The right pelvis arm needs a smooth cover on the wearer's side; another covers the outside. Datum: the centre of the arm's rear barrel and the arm's mid-plane.

- The arm is 44 mm thick. Its corners reach 43 from the centre. In front it ends at a block 60 wide and 62 high, centred 92 ahead and 2 below, sloping at 42 degrees.
- An M4 thread sits in the arm's inner face, 64 ahead and 8 below.
- A slide, 40 fore-and-aft and 44 high, centred 5 above, enters from the wearer's side. The arm tilts on it by 4 degrees one way and 3 the other, about a pin 18 above the centre.
- A 22 mm handle post rises 9 outboard of the mid-plane, leaning 16 degrees forward. Its axis passes 4 behind the centre, and its 30 mm grip starts 58 up that axis.
- A 15 mm spacer at the rear, 13 inboard and 9 below, shifts 3.7 as the arm tilts.
- A beam's end, from 24 below to 34 above, comes within 46 of the mid-plane.

Knocks and wiping only. 100 a year.

The shape has to blend a sloping block into a round barrel, and only 100 are needed a year. A mould would not pay, so I print it in PA12 with 2 mm walls, then smooth and paint it.

The barrel is 92 mm across. Inside its wall that leaves 44 mm of radius for arm corners that reach 43. Its inner end stands 42 from the mid-plane, 4 short of the beam. A tilt of 4 degrees swings it 3 nearer at the beam's lower edge, which leaves 1. The neck starts at the block's own 60 x 62 and widens toward the barrel.

I split the covers on the handle's axis. Each half then closes round the post from its own side, and the post can stay in place. A collar, split with them, rises round the post.

The slide's opening has 5 mm to spare above and below, since 4 degrees moves it about 3 mm at the cover's end. The spacer's hole is 20 mm for the same reason. One M4 screw in a sunk boss holds the cover on the arm.

The model, in CadQuery:

```python
"""Right inner arm cover."""

import math
import cadquery as cq

THIGH = 370
THIGH_SLOPE = 17
SHANK = 340
SHANK_LEAN = 7
ANKLE_Z = 93
LINK_RISE = 42  # the hip link climbs backward at this angle
TILT_RANGE = (-4, 3)
HIP_HEAD = 31
HIP_HEAD_END = 112
BARREL_Y, BARREL_Z, BARREL_R, BARREL_X, COVER_T = 530, 616, 46, (-42, 44), 2
CORE = 22
CORE_Y = 29
SLIDE_W = 40
SLIDE_Z = (-17, 27)
PIVOT_Z = 18
TILT_STUD = (-13, -9)
COVER_SCREW = (-64, -8)
HANDLE_X = 9
HANDLE_Y = 4
HANDLE_LEAN = 16
HANDLE_SEAT = 41
GRIP_D = 30
GRIP = (17, 126)
CLEAR = {3: 3.4, 4: 4.5, 5: 5.5, 6: 6.6, 8: 9}


def sin(degrees):
    return math.sin(math.radians(degrees))


def cos(degrees):
    return math.cos(math.radians(degrees))


KNEE_Z = ANKLE_Z + SHANK * cos(SHANK_LEAN)
HIP_Y, HIP_Z = THIGH * cos(THIGH_SLOPE), KNEE_Z + THIGH * sin(THIGH_SLOPE)
HIP_LINK = cq.Location((0, HIP_Y - BARREL_Y, HIP_Z - BARREL_Z), (1, 0, 0), 90 + LINK_RISE)
HANDLE = cq.Location((HANDLE_X, HANDLE_Y, 0), (1, 0, 0), HANDLE_LEAN) * cq.Location((0, 0, HANDLE_SEAT))


def drill(place, d, depth):
    """A cylinder going down from a place."""
    return cq.Solid.makeCylinder(d / 2, depth, cq.Vector(0, 0, 0), cq.Vector(0, 0, -1)).moved(place)


def in_link(y, s):
    """A point of the hip link, as Y and Z from the barrel's centre."""
    return (HIP_LINK * cq.Location((0, y, -s))).toTuple()[0][1:]


def arm_profile():
    seat = [(HANDLE * cq.Location((0, y, 0))).toTuple()[0][1:] for y in (-13, 12)]
    points = [
        in_link(HIP_HEAD - 4, HIP_HEAD_END - 2),
        in_link(4 - HIP_HEAD, HIP_HEAD_END - 2),
        (-66, -17),
        (-42, -17),
        (-CORE_Y, -26),
        (CORE_Y - 4, -26),
        (CORE_Y, -22),
        (CORE_Y, 31),
        seat[1],
        seat[0],
        (-52, 33),
        (-92, 28),
    ]
    wire = cq.Wire.makePolygon([cq.Vector(0, y, z) for y, z in points], close=True)
    return wire.fillet2D(10, [v for v in wire.Vertices() if -70 < v.Y < -20])


# the middle of the spacer's sweep as the arm tilts
TILT_HOLE = (
    cq.Location((0, 0, PIVOT_Z))
    * cq.Location((0, 0, 0), (0, 1, 0), sum(TILT_RANGE) / 2)
    * cq.Location((TILT_STUD[0], CORE_Y, TILT_STUD[1] - PIVOT_Z), (1, 0, 0), -90)
)
NECK = [
    (in_link(0, HIP_HEAD_END + 0.6), LINK_RISE, 60, 62, 5),
    ((-70, 7), 18, 62, 67, 14),
    ((-42, 7), 3, 66, 73, 20),
    ((-5, 1), 0, 72, 82, 24),
]


def arm_skin(wall):
    sections = []
    for k, (centre, slope, width, height, r) in enumerate(NECK):
        plane = cq.Plane((0, *centre), (1, 0, 0), (0, cos(slope), sin(slope)))
        place = plane.location * cq.Location((0, 0, -0.2 * wall * (k == 0)))
        section = cq.Face.makePlane(height - 2 * wall, width - 2 * wall)
        section = section.fillet2D(r - wall, section.Vertices())
        sections.append(section.moved(place).outerWire())
    neck = cq.Solid.makeLoft(sections)

    inner, outer, r = BARREL_X[0] + wall, BARREL_X[1] + wall, BARREL_R - wall
    barrel = (
        cq.Workplane("XY")
        .moveTo(inner, r - 2)
        .spline([(-5, r), (22, r - 0.6), (outer, r - 5.5)], includeCurrent=True)
        .lineTo(outer, 0)
        .lineTo(inner, 0)
        .close()
        .revolve(360, (0, 0, 0), (1, 0, 0))
    )
    return cq.Workplane(obj=neck).union(barrel)


def arm_cover():
    """The inner half; it meets the outer one on the handle's axis."""
    collar = cq.Solid.makeCone(GRIP_D / 2 + 4, GRIP_D / 2 + 1, GRIP[0] + 7.7).moved(HANDLE * cq.Location((0, 0, -8)))
    boss = cq.Workplane("YZ", origin=(-CORE, 0, 0)).center(*COVER_SCREW).circle(6.5).extrude(-7.6)
    screw = cq.Workplane("YZ", origin=(-CORE - 14, 0, 0)).center(*COVER_SCREW)
    core = cq.Workplane("YZ").newObject([arm_profile()]).toPending().offset2D(0.4).extrude(CORE, both=True)
    slide = (
        cq.Workplane("XY")
        .box(1 - BARREL_X[0] - CORE, SLIDE_W + 2, SLIDE_Z[1] - SLIDE_Z[0] + 10, centered=False)
        .edges("|X")
        .fillet(3)
        .translate((BARREL_X[0] - 1, -SLIDE_W / 2 - 1, SLIDE_Z[0] - 5))
    )
    outer_half = cq.Workplane("YZ", origin=(HANDLE_X - 0.15, 0, 0)).rect(400, 400).extrude(100)
    return (
        arm_skin(0)
        .union(collar)
        .cut(arm_skin(COVER_T))
        .union(boss)
        .cut(screw.circle(CLEAR[4] / 2).extrude(14))
        .cut(screw.circle(8 / 2).extrude(10))
        .cut(core)
        .cut(drill(HANDLE * cq.Location((0, 0, 30)), 22.6, 31))
        .cut(drill(TILT_HOLE * cq.Location((0, 0, 30)), 20, 30))
        .cut(slide)
        .cut(outer_half)
    )


piece = arm_cover()

result = piece.mirror("YZ")
```
